- Joins an underwater forearm to its elbow drive. Datum: where the forearm's axis crosses the elbow's.
- Drive: flat output face 28 mm to the side, 20 mm pilot 2 mm long, six M4 threads on a 30 mm circle; its face ring seals between 37 and 41 mm diameter. The drive's fixed housing, 76 mm across, surrounds that face, its screw heads 0.5 mm behind it; ball and neck must turn clear of them.
- Forearm tube: 65 mm outside, its end 42 mm along. Bore 60 mm for the first 10 mm, then a 58 mm seal land from 55 to 64 mm along. Four radial M3 screws at 48 mm.
- A slip ring, 12.5 x 20 mm, sits on the elbow's axis in a rubber bush 20.5 mm outside and 16 mm long. Its 3.2 mm lead continues into the forearm.
- Air must pass the bush, for a vacuum test.
- 37 N m peak; water at 2 bar. 10 a year.

The drive's face ring decides the size. A ball of 36 mm radius, cut flat at 28 mm, leaves a face of 22.6 mm radius for a ring that reaches 20.5 mm. At 34 mm radius the face would be 19.3 mm, and the ring would hang over.

Ball and neck are turned from 6061 bar; the flat and the cross holes follow on the mill. The neck steps from 60 to 58 mm, so its O-ring passes the tube's screw holes free and is squeezed only on the land.

The six M4 come from the far side, through 43 mm of metal. They lie inside the face ring, so their heads sit on flat seats with sealing washers.

The pilot's 20 mm bore runs on to hold the bush. Behind it a well meets an 8 mm way for the lead. A 4 mm vent runs past the bush and joins the air on both sides.

CAD program (FreeCAD, mm):

```python
"""Elbow housing."""

import math

import FreeCAD as App
import Part
from FreeCAD import Vector

PITCH = {2: 0.4, 3: 0.5, 4: 0.7, 5: 0.8, 6: 1.0}
CLEARANCE = {2: 2.4, 3: 3.4, 4: 4.5, 5: 5.5, 6: 6.6}
COUNTERBORE = {2: 4.3, 3: 6.5, 4: 8.0}
RUN_OUT = 1.6  # pitches drilled beyond a blind thread
POINT = 0.3  # a 118 degree drill's point over its diameter
PLAY = 0.04
RING_GROOVE = 2.65  # for a 2 cord
JOINT_FACE = 28
OUTPUT_BOLTS = 15
OUTPUT_PILOT = 20
BALL_R = 36
FORE_D = 65
FORE_BORE = 60
FORE_START = 42
ELBOW_SEAT = 15
ELBOW_FLAT = 41
ELBOW_RING = 57
ELBOW_PINS = 48
ELBOW_ROOM, ELBOW_FLOOR, ELBOW_END, ELBOW_WAY, ELBOW_WAY_X = 45, 22, 63, 8, 6
ELBOW_SLIP, ELBOW_BUSH, ELBOW_WELL, ELBOW_WELL_DEPTH = 3, 16, 16, 39  # the slip ring sits in a rubber bush in the pilot bore, so far below the flat
ELBOW_VENT, ELBOW_VENT_Z = 4, 11.5  # runs past the bush to the lead's way, so that the hull's vacuum test reaches the forearm
FORE_LAND = 58
FORE_ROOT = 55
FORE_MOUTH = 10
FORE_TAP = 4.6

Z = Vector(0, 0, 1)


def groove(d, root, z, width):
    return [(d, z), (root, z), (root, z + width), (d, z + width)]


ELBOW_NECK = [(FORE_D, FORE_START, 0.3), (FORE_BORE - PLAY, FORE_START), (FORE_BORE - PLAY, FORE_START + FORE_MOUTH), (FORE_LAND - PLAY, FORE_START + FORE_MOUTH + 1),
              *groove(FORE_LAND - PLAY, FORE_ROOT, ELBOW_RING, RING_GROOVE), (FORE_LAND - PLAY, ELBOW_END, 1), (ELBOW_ROOM, ELBOW_END, 1),
              (ELBOW_ROOM, ELBOW_FLOOR), (0, ELBOW_FLOOR)]


def chamfered(corners):
    """The corners of a half section as points of the XZ plane, chamfers cut."""
    spots, points = [Vector(c[0] / 2, 0, c[1]) for c in corners], []
    for k, corner in enumerate(corners):
        near = (spots[k - 1], spots[(k + 1) % len(spots)])
        points += [spots[k] + (p - spots[k]).normalize() * corner[2] for p in near] if len(corner) > 2 else [spots[k]]
    return points


def half_section(corners):
    points = chamfered(corners)
    return Part.Face(Part.makePolygon(points + points[:1]))


def facing(point, way):
    """The mouth of a hole in a face that looks along way."""
    return App.Placement(Vector(*point), App.Rotation(Z, Vector(*way)))


def round_tool(place, corners):
    return half_section(corners).revolve(Vector(), Z, 360).transformed(place.toMatrix())


def plain_hole(place, d, depth):
    return round_tool(place, [(0, 0), (d, 0), (d, -depth), (0, -depth)])


def tapped_hole(place, size, depth):
    core, drilled = size - PITCH[size], depth + RUN_OUT * PITCH[size]
    return round_tool(place, [(0, 0), (size, 0), (size, -depth), (core, -depth), (core, -drilled), (0, -drilled - POINT * core)])


def bored_hole(place, size, depth, sink, above=0):
    return round_tool(place, [(0, above), (COUNTERBORE[size], above), (COUNTERBORE[size], -sink), (CLEARANCE[size], -sink), (CLEARANCE[size], -depth), (0, -depth)])


def polar(radius, count, start=0):
    return [(radius * math.cos(a), radius * math.sin(a)) for a in (math.radians(start + 360 * k / count) for k in range(count))]


def radial(radius, z, angles):
    return [App.Placement(Vector(), App.Rotation(Z, a)) * facing((radius, 0, z), (1, 0, 0)) for a in angles]


RADIAL_ANGLES = (45, 135, 225, 315)


def elbow_section():
    neck = math.sqrt(BALL_R ** 2 - (FORE_D / 2) ** 2)
    points = chamfered([(FORE_D, neck), *ELBOW_NECK, (0, -BALL_R)])
    ball = Part.Arc(points[-1], Vector(BALL_R, 0, 0), points[0]).toShape()
    return Part.Face(Part.Wire([*Part.makePolygon(points).Edges, ball]))


ELBOW_SCREWS = [facing((ELBOW_SEAT, y, z), (1, 0, 0)) for z, y in polar(OUTPUT_BOLTS, 6, 30)]

elbow = elbow_section().revolve(Vector(), Z, 360)

tools = [
    # flat toward the upper arm
    Part.makeBox(20, 2 * BALL_R + 10, 2 * ELBOW_FLAT, Vector(-JOINT_FACE - 20, -BALL_R - 5, -ELBOW_FLAT)),
    round_tool(facing((-JOINT_FACE, 0, 0), (-1, 0, 0)),
               [(0, 0), (OUTPUT_PILOT + 1, 0), (OUTPUT_PILOT, -0.5), (OUTPUT_PILOT, -ELBOW_SLIP - ELBOW_BUSH), (ELBOW_WELL, -ELBOW_SLIP - ELBOW_BUSH),
                (ELBOW_WELL, -ELBOW_WELL_DEPTH), (0, -ELBOW_WELL_DEPTH)]),
    round_tool(facing((ELBOW_WAY_X, 0, ELBOW_FLOOR), (0, 0, 1)),
               [(0, 0), (ELBOW_WAY + 1, 0), (ELBOW_WAY, -0.5), (ELBOW_WAY, -ELBOW_FLOOR), (0, -ELBOW_FLOOR)]),
    plain_hole(facing((-JOINT_FACE, 0, ELBOW_VENT_Z), (-1, 0, 0)), ELBOW_VENT, JOINT_FACE + ELBOW_WAY_X),
]
tools += [bored_hole(place, 4, ELBOW_SEAT + JOINT_FACE, 0, above=BALL_R) for place in ELBOW_SCREWS]
tools += [tapped_hole(place, 3, FORE_TAP) for place in radial(FORE_BORE / 2, ELBOW_PINS, RADIAL_ANGLES)]

for tool in tools:
    elbow = elbow.cut(tool)

result = elbow.removeSplitter()
Part.show(result)
```
